The sensor turret of a mid-priced cleaning robot is to have a bright metallic ring round its cap, as trim. The cap has a skirt of 36.7 mm radius, tapering to 36.6 mm at a shoulder 7 mm above its lower edge. Above the shoulder a disc of 32.9 mm radius rises another 1.3 mm. The ring must leave the lowest 1 mm of the skirt free, since a laser looks out just below it, and must not stand more than 1 mm above the disc. It is wiped with damp cloths and rubs against furniture now and then. We need 50,000 a year.

A metal ring would be heavier and dearer than trim deserves, so this one is moulded in plating-grade ABS and chromed, about 20 µm thick.

It is an angle in section. The upright wall is 7.5 mm high and about 1.7 mm thick, with an outside diameter of 77 mm. A lip turns inward over the cap's shoulder to 33 mm radius, which covers the joint and sets the height, so the ring can simply be bonded on. Its inside follows the skirt's taper with about 0.07 mm of gap, enough for the plating and the bond.

The lip's top slopes up toward the middle and ends 0.2 mm above the cap's disc, so the ring takes the rubbing. The outer top edge is bevelled, because plating builds up on sharp corners.

CAD program (build123d, mm):

```python
"""Turret rim. z = 0 is the floor under the robot; the skirt's lower edge lies at z = 89."""

from build123d import *

TURRET_R = 38.5
TURRET_TOP = 97.5
RIM_H = 7.5
CAP_R = 33


def poly(points, r=0):
    turning = sum(a[0] * b[1] - b[0] * a[1] for a, b in zip(points, [*points[1:], points[0]]))
    with BuildSketch() as s:
        Polygon(*(points if turning > 0 else points[::-1]), align=None)
        if r:
            fillet(s.vertices(), r)
    return s.sketch


def turned(points, arc=360):
    """A profile (r, z) turned about z."""
    with BuildPart() as feature:
        revolve(Plane.XZ * poly(points), Axis.Z, arc)
    return feature.part


low, step = TURRET_TOP - RIM_H, TURRET_TOP - 1.5
with BuildPart() as rim:
    add(turned([(36.76, low), (TURRET_R, low), (TURRET_R - 0.1, TURRET_TOP - 1), (TURRET_R - 0.7, TURRET_TOP - 0.4), (CAP_R + 0.3, TURRET_TOP),
                (CAP_R, TURRET_TOP - 0.3), (CAP_R, step), (36.68, step)]))

result = rim.part
```
